Please draw the rear support of the robot's hip fork. It hangs from a bearing behind the roll drive and steadies the yaw drive below. Datum: the hip's centre; x sideways, y back, z up.

1. Bearing: 20 x 32 x 7, axis along y through the datum, from y 58 to 65. The inner ring sits on a fixed stub. The outer ring belongs in this part, and a sleeve 23.5 across must reach the inner ring from behind.
2. Fork: a flat at y 62 with M4 threads at x ±9, z -79.
3. Collar round the yaw drive: a flat at y 62 with M4 threads at x ±7, z -146.5.

The fixed cap in front of it reaches back to y 55. A landing puts 1.3 kN vertically through the bearing. It works in road dust. We need 200 a year.

Bearing and both screw flats lie almost in one plane, so a thin plate joins them directly. I mill it from 7075, 4.5 mm thick, with the bearing's side and the outline in one set-up.

The plate is too thin for the bearing. A boss 39 across reaches forward to y 58, 3 mm clear of the cap, and makes the seat 7 deep. The bore of 31.985 grips the outer ring. A 1.5 mm lip stops it, and the 28 mm eye in that lip lets the sleeve through.

The outline tapers from 40 mm at the eye to 32 at the foot. Two slots lighten it. Beside the upper one, two legs of about 9.4 x 4.5 carry the landing: 15 MPa directly, plus 56 because the bearing sits 2.75 mm in front of the plate's middle. That is well inside 7075's yield of about 500.

The four M4 screws are countersunk, so the back stays flat.

CAD program (build123d, mm):

```python
"""Hip strap. The fork's rear leg: a bearing on the roll cap, screwed to the fork and to the collar."""

import math
from build123d import *

CLEARANCE = {2: 2.4, 3: 3.4, 4: 4.5, 5: 5.5, 6: 6.6}  # ISO 273 medium
SUNK_HEAD = 2.24  # ISO 10642 head, in diameters
LEAD = 0.4  # lead-in chamfer
SNUG = 0.015  # of a ball bearing's seat, N7
STUB_BEARING = 20, 32, 7  # 6804 with C3 clearance, behind the roll and knee drives
STRAP_Y, STRAP_T, STRAP_SCREWS = 62, 4.5, ((9, -79), (7, -146.5))
X = Vector(1, 0, 0)
Y = Vector(0, 1, 0)
CUT = Mode.SUBTRACT
DOWN = (Align.CENTER, Align.CENTER, Align.MAX)


def polar(r, angle):
    return r * math.cos(math.radians(angle)), r * math.sin(math.radians(angle))


def belt(*circles):
    """The outline that wraps circles (u, v, r) anticlockwise; a negative r is a hollow, 0 a sharp corner."""
    spans, edges = [], []
    for (u, v, r), (p, q, s) in zip(circles, [*circles[1:], circles[0]]):
        normal = math.degrees(math.atan2(q - v, p - u) - math.acos((r - s) / math.hypot(p - u, q - v)))
        spans.append((normal, Vector(u, v) + polar(r, normal), Vector(p, q) + polar(s, normal)))
    for (u, v, r), (came, _, start), (goes, end, far) in zip(circles, [spans[-1], *spans], spans):
        if r:
            turn = (goes - came) % 360 if r > 0 else -((came - goes) % 360)
            edges.append(Edge.make_three_point_arc(start, Vector(u, v) + polar(r, came + turn / 2), end))
        edges.append(Edge.make_line(end, far))
    return Face(Wire(edges))


def disc(d, u=0, v=0):
    return Face(Wire.make_circle(d / 2, Plane((u, v, 0))))


def slot(a, b, width):
    return belt(*[(*tuple(end)[:2], width / 2) for end in (a, b)])


def on(axis, at, *faces):
    """Sketches laid square to an axis: (u, v) are (y, z) on X, (x, z) on Y and (x, y) on Z."""
    plane = Plane.YZ.offset(at) if axis == X else Plane.XZ.offset(-at) if axis == Y else Plane.XY.offset(at)
    return [plane.location * face for face in faces]


def prism(axis, a, b, *faces, mode=Mode.ADD):
    """Extrudes the sketches from a to b along the axis."""
    extrude(on(axis, min(a, b), *faces), abs(b - a), axis, mode=mode)


def both(points):
    """The points and their mirror images across u = 0."""
    return [(side * u, *rest) for side in (1, -1) for u, *rest in points]


def frame(origin, z, x=None):
    return Plane(origin, x_dir=x, z_dir=z).location


def spots(axis, at, points, side=1):
    """Mouths of holes at (u, v) on a face that looks along side x axis."""
    return [frame((at, u, v) if axis == X else (u, at, v) if axis == Y else (u, v, at), axis * side) for u, v in points]


def drilled(places, d, depth, lead=0):
    with Locations(*places):
        Cylinder(d / 2, depth, align=DOWN, mode=CUT)
        if lead:
            Cone(d / 2, d / 2 + lead, lead, align=DOWN, mode=CUT)


def countersunk(places, d, depth):
    drilled(places, CLEARANCE[d], depth, (SUNK_HEAD * d - CLEARANCE[d]) / 2)


(_, outside, width), back, low = STUB_BEARING, STRAP_Y + STRAP_T, STRAP_SCREWS[1][1]
with BuildPart() as strap:
    prism(Y, STRAP_Y, back, belt((0, 0, 20), (-10, low, 6), (10, low, 6)))
    prism(Y, STRAP_Y - 4, STRAP_Y, disc(39))
    drilled([frame((0, STRAP_Y - 4, 0), -Y)], outside - SNUG, width, LEAD)
    prism(Y, STRAP_Y - 4, back, disc(outside - 4), slot((0, -36), (0, -60), 18), slot((0, -97), (0, -128), 16), mode=CUT)
    countersunk(spots(Y, back, both(STRAP_SCREWS)), 4, STRAP_T)

result = strap.part
```
